A toy robot's arm hangs on this part, which its shoulder motor turns. Datum: outer face of the motor's horn, z outward, y along the arm's roll axis. Sizes in mm.

- Glass-filled horn, which stiff pegs would split if forced in: four 3.42 holes, 3.5 deep, on a 14 circle at 45°; M3 centre screw in a well 6.4 wide and 1.3 deep.
- Bearing: bore 24.24, z 4.5 to 9.5, flange 30 across.
- Two cheeks seat at y ±22. Their 2 mm screws are at x ±7.6, z 15.3, in sockets 4.14 wide and 1.4 deep.
- Arm: 35 wide, its end turning at radius 16.7 about z 31.
- Connector 7.6 x 3.6, centred at z 8, tilted 20°. Its lead comes in at -y and needs 5.8 x 6.5 there. Three 1.4 wires go on to the +y cheek and need clamping there.
- Loads: 1.9 N m on either axis; 20 N along y, 163 beyond the roll axis.
- 20,000 a year.

The push on the hand decides the material. At the deck it makes 20 N x 180 mm = 3.6 N m, which two walls 40 mm apart take as 90 N each. I mould the part in PA6-GF30, with a slide for each wall's outer face.

Each wall carries both screws of one cheek. It is 4 mm thick, 31 mm long at its foot and 22 at its top, so its root is longer than the screws need. The lead's groove and slit part the +y wall in two and leave 26 mm of its foot. That is still enough: 90 N, 3 mm off the wall's middle, makes 90/104 + 270/69 = 5 MPa there, and moist PA6-GF30 bears about 100. Ribs 1.8 mm thick tie both walls to the hub under a 2.4 mm deck. The walls stay 0.5 mm off the arm.

Pegs of 3.35 mm slip into the horn with 0.07 of play, and the centre screw clamps the hub. Dowels of 4.2 mm round the cheek screws are 0.06 tight and take the torque.

Two jaws and a sloping seat hold the connector over the screw. The wires leave in a groove, pass under a clip and rise through its slit. Draft opens that slit from 1.23 mm at the bottom of the jaws to 1.28 at the top, so it squeezes 1.4 mm wires by 0.17 to 0.12. A slit 0.1 mm wider would squeeze them by only 0.07 to 0.02 and could let a thin one slip.

The part in CadQuery (millimetres):

```python
"""Shoulder base."""

import math
import cadquery as cq

WALL = 2
DRAFT = 1
FINE_DRAFT = 0.6  # ribs, bosses and bores
FORK = 18.3  # inner face of a cheek
FILLED_PILOT = 1.7  # in glass-filled nylon
LUG_IN, LUG_TOP, LUG_Y, LUG_HALF = 18, 22, 7.6, 3.4  # lugs that a loose cheek is screwed to
DOWEL_D, DOWEL_H = 4.2, 1.4  # hollow, round those screws; they take the cheek's torque
CRUSH = 0.04
HORN_IN = 18
HORN_SEAT = 20.2
HORN_OUT = 21.5
HORN_WELL = 6.4  # in the horn, round the centre screw; a boss under the hub fills it
PEG_CIRCLE = 14
FILLED_PEG_D = 3.35  # of glass-filled nylon, which doesn't give: it slips into the horn, and the centre screw clamps its hub
HUB_D, HUB_DEEP = 24, 8.5  # hubs of neck and shoulders, and how far their horns lie inside the torso
BUSH_FLANGE = 30
LEAD_SLOT = 2.5  # half the width of a cable way
HUB_SLOT = (2.9, 6.5)  # half width and height; a lead's plug is threaded through it
WIRE = 1.4
CLIP = WIRE - 0.2  # slit at its foot; draft widens it by up to 0.08 between the jaws
JAW = 1.4
ARM_CONNECTOR = (7.6, 3.6, 5.5, 3)  # three gold contacts at 2.54 mm pitch
ARM_CONNECTOR_Z, ARM_CONNECTOR_TILT = 8, 20  # it lies aslant in the shoulder's hub, over the screw
CHEST_X = 62.5
CAP_R = 30
CAP_IN, CAP_OUT = 63.3, 67.5  # faces of the shoulder base, from the robot's middle
CAP_SCREW_X = 69.3


def slope(degrees):
    return math.tan(math.radians(degrees))


def outline(workplane, corners):
    """A closed line round corners (x, y, radius)."""
    points = [cq.Vector(x, y) for x, y, _ in corners]
    for k, (point, (_, _, radius)) in enumerate(zip(points, corners)):
        before = (point - points[k - 1]).normalized()
        after = (points[(k + 1) % len(points)] - point).normalized()
        half_turn = before.getAngle(after) / 2
        run = radius * math.tan(half_turn)
        start, end = point - before * run, point + after * run
        workplane = workplane.lineTo(start.x, start.y) if k else workplane.moveTo(start.x, start.y)
        if radius:
            middle = point + (after - before).normalized() * (radius / math.cos(half_turn) - radius)
            workplane = workplane.threePointArc((middle.x, middle.y), (end.x, end.y))
    return workplane.close()


def prism(x0, x1, y0, y1, z0, z1, draft=DRAFT):
    """A rectangle at z0, drawn to z1 and narrowing by the draft (a negative one widens)."""
    width, depth, narrowing = x1 - x0, y1 - y0, 2 * (z1 - z0) * slope(draft)
    return (
        cq.Workplane("XY", origin=((x0 + x1) / 2, (y0 + y1) / 2, z0))
        .rect(width, depth)
        .workplane(offset=z1 - z0)
        .rect(width - narrowing, depth - narrowing)
        .loft(ruled=True)
    )


def turned(profile):
    """A profile (radius, z) or (radius, z, rounding) revolved about Z."""
    return outline(cq.Workplane("XZ"), [(*p, 0)[:3] for p in profile]).revolve(360, (0, 0, 0), (0, 1, 0))


def bore(z0, z1, d):
    """A round bore: d across at z0, and wider by the draft toward z1."""
    return turned([(0, z0), (d / 2, z0), (d / 2 + (z1 - z0) * slope(FINE_DRAFT), z1), (0, z1)])


def dowel(x, side):
    """Stands round a screw on the face of a lug, and is pressed into the piece that is screwed there."""
    r = DOWEL_D / 2
    return (
        turned([(0, -0.5), (r, -0.5), (r, DOWEL_H - 0.3), (r - 0.3, DOWEL_H - 0.05), (0, DOWEL_H - 0.05)])
        .rotate((0, 0, 0), (1, 0, 0), -90 * side)
        .translate((x, side * LUG_TOP, BASE_SCREW))
    )


BASE_X = CHEST_X - HUB_DEEP
BASE_LOW, BASE_TOP, BASE_SCREW = CAP_IN - BASE_X, CAP_OUT - BASE_X, CAP_SCREW_X - BASE_X
BASE_WALL, BASE_RIB, BASE_RIBS, BASE_FOOT = 2.4, 1.8, (-12.2, -7.6, 7.6, 12.2), 15.5  # deck; ribs from the hub to the lugs; half length of the lugs' foot
BASE_GROOVE, BASE_JAW = BASE_TOP - 2.6, BASE_SCREW + 0.5  # floor of the lead's groove, and underside of its clip


def base_plate(inset=0.0):
    low = BASE_LOW - bool(inset)
    half = FORK - 0.05 - inset
    disc = turned([(0, low), (CAP_R - inset, low), (CAP_R - 0.5 - inset, BASE_TOP - inset, 0.8), (0, BASE_TOP - inset)])
    return disc.intersect(prism(-40, 40, -half, half, BASE_LOW - 2, BASE_TOP + 1, FINE_DRAFT))


def base_lug_wall(side):
    """Both lugs of one cheek as one wall, with sloping ends and a rounded root."""
    top, reach = BASE_SCREW + LUG_HALF, LUG_Y + LUG_HALF
    face = [(-BASE_FOOT, BASE_LOW, 0), (BASE_FOOT, BASE_LOW, 0), (BASE_FOOT - 0.2, BASE_TOP, 0), (reach, top, 1.5), (-reach, top, 1.5), (0.2 - BASE_FOOT, BASE_TOP, 0)]
    across = [(LUG_IN - 1.9, BASE_LOW, 0), (LUG_TOP + 0.02, BASE_LOW, 0), (LUG_TOP - 0.02, top, 0), (LUG_IN, top, 0), (LUG_IN - 0.1, BASE_TOP, 1.2), (LUG_IN - 1.9, BASE_TOP, 0)]
    wall = outline(cq.Workplane("XZ"), face).extrude(-side * 30)
    section = outline(cq.Workplane("YZ", origin=(-30, 0, 0)), [(side * y, z, r) for y, z, r in across])
    return wall.intersect(section.extrude(60))


r, thrust, (wide, thick, *_) = HUB_D / 2, HUB_DEEP + 1.15, ARM_CONNECTOR

# A cup that sits on a horn with four pegs
tip, seat, well = HORN_IN - HORN_OUT + 0.35, HORN_SEAT - HORN_OUT, HORN_WELL / 2 - 0.1
hub = turned([
    (0, seat), (well - 0.3, seat), (well, seat + 0.3), (well, 0), (r - 0.6, 0), (r - 0.1, 0.5),
    (r, thrust), (r + 2, thrust), (r + 2.05, BASE_TOP), (r - WALL + 0.15, BASE_TOP, 0.5),
    (r - WALL, WALL, 0.8), (0, WALL),
])
pegs = (
    cq.Workplane("XY", origin=(0, 0, tip))
    .polarArray(PEG_CIRCLE / 2, 45, 360, 4)
    .circle(FILLED_PEG_D / 2)
    .extrude(1 - tip)
    .faces("<Z")
    .edges()
    .chamfer(0.3)
)
slot_half, slot_high = HUB_SLOT
hub = (
    hub.union(pegs)
    .cut(cq.Workplane("XY").circle(1.6).extrude(5, both=True))
    .cut(prism(-slot_half, slot_half, -14, -3.8, -1, slot_high))
)

# Deck, hollow underneath but for its ribs
hollow = base_plate(BASE_WALL)
for x in BASE_RIBS:
    hollow = hollow.cut(prism(x - BASE_RIB / 2, x + BASE_RIB / 2, -20, 20, BASE_LOW, BASE_TOP, -DRAFT))
hollow = hollow.cut(prism(-LUG_Y, LUG_Y, -20, 20, BASE_LOW, BASE_TOP, -DRAFT))  # a floor under the groove, and its like at -y

base = (
    base_plate()
    .cut(hollow)
    .union(base_lug_wall(1))
    .union(base_lug_wall(-1))
    .cut(bore(BASE_LOW - 1, BASE_TOP + 1, HUB_D - 1))
    .cut(bore(BASE_LOW - 1, thrust, BUSH_FLANGE + 1))
    .union(hub)
)

# Dowels and screw holes of the lugs
for x in (-LUG_Y, LUG_Y):
    for side in (1, -1):
        base = base.union(dowel(x, side))
base = base.cut(
    cq.Workplane("XZ")
    .pushPoints([(-LUG_Y, BASE_SCREW), (LUG_Y, BASE_SCREW)])
    .circle(FILLED_PILOT / 2)
    .extrude(30, both=True)
)

# A groove in the deck, which runs on under the clip between the lugs at +y
base = (
    base.cut(prism(-LEAD_SLOT, LEAD_SLOT, 8, LUG_TOP + 1, BASE_GROOVE, BASE_JAW, -DRAFT))
    .cut(prism(-CLIP / 2, CLIP / 2, 14, 25, BASE_JAW - 1, BASE_JAW + 5, -DRAFT))
    .cut(prism(-LUG_Y + LUG_HALF, LUG_Y - LUG_HALF, 14, 25, BASE_JAW + JAW, BASE_JAW + 5, -20))
)

# The connector is pressed in between these jaws
jaw_low, jaw_top = WALL - 0.5, ARM_CONNECTOR_Z + thick
jaw_in, jaw_out = wide / 2 - CRUSH - 0.05, wide / 2 + JAW
narrowing = (jaw_top - jaw_low) * slope(FINE_DRAFT)
foot = cq.Sketch().rect(jaw_out - jaw_in, 10).vertices().fillet(0.4)
head = cq.Sketch().rect(jaw_out - jaw_in - 2 * narrowing, 10 - 2 * narrowing).vertices().fillet(0.4 - narrowing)
for side in (1, -1):
    jaw = (
        cq.Workplane("XY")
        .placeSketch(foot, head.moved(cq.Location(cq.Vector(0, 0, jaw_top - jaw_low))))
        .loft(ruled=True)
        .translate((side * (jaw_in + jaw_out) / 2, 0, jaw_low))
    )
    base = base.union(jaw)

# Its seat, cut aslant
connector_room = (
    cq.Workplane("XY")
    .box(20, 20, 20)
    .translate((0, thick / 2 - 10, 0))
    .rotate((0, 0, 0), (1, 0, 0), ARM_CONNECTOR_TILT - 90)
    .translate((0, 0, ARM_CONNECTOR_Z))
)
base = base.union(prism(-wide / 2, wide / 2, 4, 4 + JAW, jaw_low, jaw_top, FINE_DRAFT).cut(connector_room))

result = base
```
